Spilt solvent in a laboratory instrument must reach a sensor and then leave by a hose, while rinse liquid passes the sensor by. Needed: one pan per instrument, 1,000 a year. Sizes are x from the centre plane, y from the rear, z from the steel floor on which it lies.

- Spills fall at (-80, 355), (-45, 355) and (-106, 377).
- A tray base lies over it at z = 9.
- The floor has 4.4 mm holes at (-100, 345) and (-35, 345).
- The leak sensor has two 3.3 mm holes 16 apart about (-70, 357) and is 4 high. Its bead, at (-70, 363), reaches down to its underside, and its lead leaves toward -x at y = 357, z = 5.25. It must notice a leak of 10 ml.
- The leak hose, 6 mm inside, starts at x = -22, y = 403. The rinse hose, 4 mm inside, ends beside it.
- The plastic base's front wall, between y = 387 and 394, has a notch for both spigots from x = -27.5 to -6.5, open upward from z = 0.
- The rinse tube, 1.6 mm outside, arrives within the pan.
- Water, methanol, acetonitrile.

Polypropylene stands up to these solvents and moulds easily into a thin tub with spigots. The pan is 111 x 50 mm, enough to lie under all three drips, and 9 mm high, so the tray base above traps it. Walls and floor are 1.6 mm. Two pegs drop into the steel floor's holes and locate it without screws.

Liquid must linger at the sensor. A weir 1 mm high rings the leak outlet, so about 108 x 47 x 1 mm, or 5 ml, stands in the pan before any leaves. Two 3 mm pegs hold the sensor at that level.

The leak spigot is 6.2 mm across with a 4 mm bore, the rinse spigot 4.2 mm with 2.2 mm; both have barbs. Behind the rinse spigot is a 1.5 mm socket, 5 mm deep. The 1.6 mm tube is pushed in from within the pan and seals by its squeeze.

The model, in build123d:

```python
"""Leak pan. The steel floor on which it lies is at z = 8 here. It has two barbed outlets for waste hoses: one drains the pan, and the rinse tube is pushed into the other from within, so that rinses pass the leak sensor dry."""

from build123d import *

WALL = 2.5
DRAFT = 0.6
FUNNEL_AT = (-22, 403)
SPOUT_X, SPOUT_END = FUNNEL_AT  # where the leak hose starts
FLOOR = 8
BED = 19.5
LEAK_PITCH, LEAK_HEIGHT, PAN_FLOOR = 16, 4, FLOOR + 1.6
PAN_X, PAN_Y, PAN_PEGS, LEAK_AT = (-112, -1), (332, 382), [(-100, 345), (-35, 345)], (-70, 357)
PAN_WALL, PAN_WEIR, RINSE_OUT_X, OUTLET_X = 1.6, 1, -11, (-27, -7)
LEAK_SPIGOT, RINSE_SPIGOT, SPIGOT_BARB = (6.2, 4), (4.2, 2.2), (0.4, 4)  # across and bore, for hoses of 6 and 4 inside; a barb's height and length
OUTLET_Z = PAN_FLOOR + LEAK_SPIGOT[1] / 2
TUBE_D = 1.6
WAYS = {"+X": (1, 0, 0), "-X": (-1, 0, 0), "+Y": (0, 1, 0), "-Y": (0, -1, 0), "+Z": (0, 0, 1), "-Z": (0, 0, -1)}


def about(middle, size):
    return middle - size / 2, middle + size / 2


def rect(u, v, r=0):
    """A rectangle between two pairs of limits."""
    with BuildSketch() as s:
        with Locations((sum(u) / 2, sum(v) / 2)):
            size = abs(u[1] - u[0]), abs(v[1] - v[0])
            RectangleRounded(*size, r) if r else Rectangle(*size)
    return s.sketch


def discs(d, *places):
    with BuildSketch() as s:
        with Locations(*(places or [(0, 0)])):
            Circle(d / 2)
    return s.sketch


def pad(sketch, axis, start, end, draft=0, mode=Mode.ADD):
    """Extrudes a sketch along x (drawn in y, z), y (drawn in x, z) or z. With draft it narrows toward its end."""
    plane = {"x": Plane.YZ.offset(start), "y": Plane.XZ.offset(-start), "z": Plane.XY.offset(start)}[axis]
    way = Vector(WAYS["+" + axis.upper()]) * (1 if end > start else -1)
    return extrude([plane * face for face in sketch.faces()], amount=abs(end - start), dir=way, taper=draft, mode=mode)


def pocket(sketch, axis, start, end, draft=0):
    return pad(sketch, axis, start, end, draft, Mode.SUBTRACT)


PAN_OUTLETS = [(SPOUT_X, LEAK_SPIGOT), (RINSE_OUT_X, RINSE_SPIGOT)]
RINSE_SOCKET = (TUBE_D - 0.1, 5)  # grips and seals the rinse tube: across and deep

top, floor, inner, (barb, ramp) = BED - WALL, PAN_FLOOR, PAN_Y[1] - PAN_WALL, SPIGOT_BARB
with BuildPart() as pan:
    pad(rect(PAN_X, PAN_Y, 5), "z", top, FLOOR, DRAFT)
    for end in (FLOOR, top):
        pad(rect(OUTLET_X, (inner + 0.5, PAN_Y[1] + 0.6)), "z", OUTLET_Z, end, DRAFT)
    for x, (d, bore) in PAN_OUTLETS:
        pad(discs(d, (x, OUTLET_Z)), "y", PAN_Y[1], SPOUT_END - ramp)
        pad(discs(d + 2 * barb, (x, OUTLET_Z)), "y", SPOUT_END - ramp, SPOUT_END, 7)
    pocket(rect((PAN_X[0] + PAN_WALL, PAN_X[1] - PAN_WALL), (PAN_Y[0] + PAN_WALL, inner), 5 - PAN_WALL), "z", top, floor, DRAFT)
    weir = rect(about(SPOUT_X, 10), (inner - 5, inner + 0.5)) - rect(about(SPOUT_X, 7.6), (inner - 3.8, inner + 1))  # keeps a leak at the sensor's bead
    pad(weir, "z", floor, floor + PAN_WEIR)
    pocket(discs(LEAK_SPIGOT[1], (SPOUT_X, OUTLET_Z)), "y", SPOUT_END, inner - 0.5, DRAFT)
    pocket(discs(RINSE_SPIGOT[1], (RINSE_OUT_X, OUTLET_Z)), "y", SPOUT_END, inner + RINSE_SOCKET[1], DRAFT)
    pocket(discs(RINSE_SOCKET[0], (RINSE_OUT_X, OUTLET_Z)), "y", inner - 0.5, inner + RINSE_SOCKET[1])
    pocket(rect((PAN_X[0] - 1, PAN_X[0] + 2), about(LEAK_AT[1], 4)), "z", top, top - 4.5)
    pad(discs(4, *PAN_PEGS), "z", FLOOR, FLOOR - 2)
    pad(discs(3, *[(x, LEAK_AT[1]) for x in about(LEAK_AT[0], LEAK_PITCH)]), "z", floor, floor + LEAK_HEIGHT + 2)  # for the leak sensor

result = pan.part
```
